In the two-stage gearbox of a 5 kW electric cart this shaft takes the torque from the first stage's large gear and drives the ring gear of the differential.

Datum: the joint face of the case. Positions are along the shaft.

- Bearings: 6204 (20 x 47 x 14 mm), from 42 to 56 mm on each side.
- First-stage gear: 25 mm bore with two opposite keyways 8 mm wide, from +12 to +36 mm.
- Spacer ring between that gear and the bearing: 20.2 mm bore, 28 mm outside, from +36 to +42 mm.
- Ring gear: 65 straight teeth, module 2.5, from -22 to +6 mm, its axis 102.5 mm away.
- Peak torque 193 N m, about 760 rpm at full speed, both directions.
- Runs in gear oil. The case stops the bearings' outer rings at 56 mm on both sides. Within a diameter of 39 mm it is relieved to 58 mm, clear of the shaft's ends.
- 100 a year.

The centre distance and the ring gear leave 17 teeth for the pinion, with a root diameter of 36.25 mm. A separate pinion on a 25 mm keyed seat would keep only 2.3 mm of steel over the key, so I cut the teeth into the shaft. At peak they carry 9.1 kN, about 430 MPa at the root. That calls for a case-hardened steel, 16MnCr5.

The shaft is turned, hobbed, hardened, and ground on its seats. The necks beside the pinion are 32 and 28 mm, below the tooth root, so the hob runs out freely. The 32 mm neck is also the gear's shoulder. The teeth overlap the ring gear by 2 mm at each end.

Two keys share the torque at about 183 MPa. One alone would see twice that. Across the key seats the shaft reaches roughly 240 MPa at peak. The bearing seats are 20.012 mm, for a press fit.

The part in CadQuery (millimetres):

```python
"""Countershaft."""

from math import acos, cos, pi, radians, sin, tan
import cadquery as cq

SIDES = (1, -1)
GEAR_BEARING = (20, 47, 14)
SLIP = 0.02
SHAFT_PRESS = 0.012
SLIP_SEAT = 25 - SLIP
COUNTER_PINION = (2.5, 17, -24, 8)
COUNTER_GEAR = (2, 61, 12, 36)
BACKLASH = 0.16
JOURNAL = GEAR_BEARING[0] + SHAFT_PRESS
BEARING_FLOOR = 56


def cosd(angle):
    return cos(radians(angle))


def profile(points):
    """The half section of a round piece, to revolve about z."""
    return cq.Workplane("XZ").polyline([(d / 2, z) for d, z in points]).close()


def gear_section(module, teeth, z):
    """Involute teeth of 20 degrees; one points along x."""
    pitch = module * teeth / 2
    base, tip, root = pitch * cosd(20), pitch + module, pitch - module * 1.25
    involute = lambda r: tan(acos(min(base / r, 1))) - acos(min(base / r, 1))
    half = lambda r: (module * pi / 2 - BACKLASH) / (2 * pitch) + involute(pitch) - involute(r)
    start = max(base, root)
    radii = [start + (tip - start) * (k / 5) ** 1.5 for k in range(6)]
    polar = lambda r, a: (r * cos(a), r * sin(a))
    section = cq.Workplane("XY", origin=(0, 0, z)).moveTo(*polar(start, -half(start)))
    for k in range(teeth):
        a, b = 2 * pi * k / teeth, 2 * pi * (k + 1) / teeth
        rising, falling = ([polar(r, a + s * half(r)) for r in radii] for s in (-1, 1))
        heel, toe = polar(root, a + half(start)), polar(root, b - half(start))
        section = (
            section.spline(rising[1:], includeCurrent=True)
            .threePointArc(polar(tip, a), falling[-1])
            .spline(falling[-2::-1], includeCurrent=True)
        )
        if start > root:
            section = section.lineTo(*heel)
        section = section.threePointArc(polar(root, (a + b) / 2), toe)
        if start > root:
            section = section.lineTo(*polar(start, b - half(start)))
    return section.close()


def gear_teeth(gear):
    module, teeth, start, end = gear
    return gear_section(module, teeth, start).extrude(end - start)


def key_seat(d, z, key, side=1):
    """A DIN 6885 seat on the +x or -x side of a shaft; key is (width, height, length, depth in the shaft)."""
    width, height, length, depth = key
    return (
        cq.Workplane("YZ", origin=(side * (d / 2 - depth), 0, z))
        .slot2D(length, width, 90)
        .extrude(side * height)
    )


GEAR_KEY = (8, 7, 22, 4)

end, seat = BEARING_FLOOR, BEARING_FLOOR - GEAR_BEARING[2]
start, stop = COUNTER_GEAR[2:]
shaft = profile([
    (0, -end), (18, -end), (JOURNAL, 1 - end), (JOURNAL, -seat),
    (28, -seat), (28, -10), (32, -10), (32, start),
    (SLIP_SEAT, start), (SLIP_SEAT, stop - 0.7), (24, stop - 0.2),
    (JOURNAL, stop - 0.2), (JOURNAL, end - 1), (18, end), (0, end),
]).revolve(360, (0, 0, 0), (0, 1, 0))
shaft = shaft.union(gear_teeth(COUNTER_PINION))
for s in SIDES:
    shaft = shaft.cut(key_seat(25, (start + stop) / 2, GEAR_KEY, s))

result = shaft
```
